Two parallel links carry a bracket that must stay level while it holds a heavy outer arm. The bracket has two of these side walls.

- Datum: the lower link pin's centre, x outwards, z up. The upper pin is at z 105. Both pins are 25 mm in diameter.
- The upper link pulls inwards and the lower pushes outwards, up to 25 kN each, shared by the two walls.
- Two shelves, 19 mm thick, reach from x 24 to x 115 with their undersides at z 41 and z 159. They hold the arm's bearing housing, whose axis is at x 115, and are joined to the wall's inner face.
- A sheet cover is screwed on at x 105, z 25 and z 145.
- A brake disc turns above, with its underside at z 207. A stop dog turns with it and reaches down through it to z 181, 73 to 92 mm from the housing's axis, so it sweeps over the walls.
- 300 a year.

The main load lies in the wall's own plane, so a flat plate is right. It is laser-cut from 9.5 mm S355 and welded to the shelves. The same plate serves both sides.

Each wall takes up to 12.5 kN at a pin: 12,500 / (25 × 9.53) = 52 N/mm² of bearing pressure. The upper pin pulls towards the inner edge, which is 38 mm from its centre. The 25 mm of plate left there shears at about 25 N/mm².

The top ends at z 178, level with the upper shelf, 29 mm under the disc and only 3 mm under the stop dog, so any weld on top is ground flush. The front ends at x 115, so both shelves are welded over their full length. The two 25 mm pin holes are finished in a jig after welding, because the links bind if the pins are not parallel. Two 5 mm holes are tapped for the cover.

The model, in build123d:

```python
"""Elbow cheek: the bracket's side wall, drawn lying flat. The brief's z is y here, and the thickness runs along z."""

from build123d import *

T10 = 9.53
LINK_GAP = 105
ELBOW_X = 115  # elbow axis ahead of the link pins
PIN_HOLE = 25
CHEEK_TOP = 178
COVER_SCREWS = [(105, 25), (105, 145)]
ELBOW_CHEEK = [(ELBOW_X, CHEEK_TOP), (15, CHEEK_TOP, 20), (-38, 135, 40), (-38, 50, 40), (-125, 0, 30), (-50, -57, 60), (48, -57, 20), (ELBOW_X, -21)]
DOWN = (Align.CENTER, Align.CENTER, Align.MAX)


def outline(corners, plane=Plane.XY):
    """A sketch through corners (x, y) or (x, y, radius)."""
    with BuildSketch(plane) as sketch:
        Polygon(*[c[:2] for c in corners], align=None)
        for x, y, *radius in corners:
            if radius:
                fillet(sketch.vertices().sort_by_distance((x, y, 0))[0], radius[0])
    return sketch.sketch


def drill(places, d, depth=None):
    """Through holes, or with a depth, holes that run from each place against its z."""
    with Locations(*places):
        if depth:
            Cylinder(d / 2, depth, align=DOWN, mode=Mode.SUBTRACT)
        else:
            Hole(d / 2)


with BuildPart() as plate:
    extrude(outline(ELBOW_CHEEK), T10)
    drill([(0, 0), (0, LINK_GAP)], PIN_HOLE)
    drill(COVER_SCREWS, 5)

result = plate.part
```
